A drive tube in a robot's forearm, ground to 34.96 mm outside with a 2 mm wall, in S355 steel, needs an end that plugs blind onto the wrist's input shaft and passes on 22.5 N m at 1,750 rpm. From that shaft's shoulder, the first 8 mm are a plain neck. Then come 12 mm of external involute teeth (module 0.8, 34 teeth, shifted by 0.3, 29.3 mm over the tips), and a plain nose of 25.4 mm that ends 32 mm out. The end must stop 0.5 mm short of the shoulder, and the tube itself can begin 20.5 mm from it. The narrowest bore round it is 55 mm. 1,500 a year, each joined to its tube for life.

Nobody can see the splines meet, so the sleeve has to find the shaft by itself. Its mouth is a funnel 2 mm wider than the 26.4 mm bore. The shaft's nose enters first and centres the tube before any teeth touch.

It is turned from S355 bar and broached through. S355 welds well to the tube, and the teeth do not need hardening: 22.5 N m is 1,620 N at their radius, and if only a quarter of the teeth carried it, the flanks would see about 11 N/mm².

The splined part is 20 mm long, so it covers the neck as well as the teeth. Behind it a 15 mm socket, bored to 35 mm, takes the tube and lines it up for welding. The outside is 39 mm, which leaves 2 mm round the tube. Each flank has 0.01 mm of play.

CAD program (FreeCAD, mm):

```python
"""Wrist spline sleeve. z = 0 is its mouth, 0.5 mm from the shaft's shoulder, and z runs toward the tube."""

from math import acos, cos, degrees, pi, radians, sin, tan

import FreeCAD as App
import Part
from FreeCAD import Vector

LEAD_IN = 0.5
THINNING = 0.02  # of each tooth, in modules
WRIST_SPLINE = dict(m=0.8, teeth=34, shift=0.3, bore=26.4)  # bore: this sleeve's
OUTER_TUBE = dict(d=35, hub=20, socket=15)


def polar(r, angle):
    return r * cos(radians(angle)), r * sin(radians(angle))


def outline(points):
    """The face inside points."""
    return Part.Face(Part.makePolygon([*points, points[0]]))


def turned(outer, inner):
    """A body turned from bar about z; both profiles run upward."""
    points = [Vector(r, 0, z) for r, z in [*outer, *inner[::-1]]]
    return outline(points).revolve(Vector(0, 0, 0), Vector(0, 0, 1), 360)


def half_tooth(m, teeth, shift, r, thin=THINNING):
    """Half the angle, in degrees, that a 20 degree involute tooth takes at radius r."""
    pressure = radians(20)
    at = acos(min(m * teeth / 2 * cos(pressure) / r, 1))
    return degrees((pi / 2 + 2 * shift * tan(pressure) - thin) / teeth + tan(pressure) - pressure - tan(at) + at)


def tip_d(gear):
    return gear["m"] * (gear["teeth"] + 2 + 2 * gear["shift"])


def splined_bore(body, spline, z0, z1):
    """With 0.01 of play on each flank."""
    m, teeth, shift = spline["m"], spline["teeth"], spline["shift"]
    foot, tip = spline["bore"] / 2 - 0.02, tip_d(spline) / 2 + 0.1
    flank = [(r, half_tooth(m, teeth, shift, r) + degrees(0.01 / r)) for r in (foot + (tip - foot) * k / 3 for k in range(4))]
    corners = [polar(r, 360 * k / teeth + side * a) for k in range(teeth) for side in (-1, 1) for r, a in flank[::-side]]
    splines = outline([Vector(x, y, z0) for x, y in corners]).extrude(Vector(0, 0, z1 - z0))
    return body.cut(splines)


tube = OUTER_TUBE
spline = WRIST_SPLINE

end, r = tube["hub"] + tube["socket"], spline["bore"] / 2
outer_r, socket_r = (tube["d"] + 4) / 2, tube["d"] / 2
hub = turned(
    [(outer_r - LEAD_IN, 0), (outer_r, LEAD_IN), (outer_r, end - LEAD_IN), (outer_r - LEAD_IN, end)],
    [
        (r + 1, 0),
        (r, 1.7),
        (r, tube["hub"] - LEAD_IN),
        (r + LEAD_IN, tube["hub"]),
        (socket_r, tube["hub"]),
        (socket_r, end - LEAD_IN),
        (socket_r + LEAD_IN, end),
    ],
)
hub = splined_bore(hub, spline, 0, tube["hub"])

result = hub
Part.show(result)
```
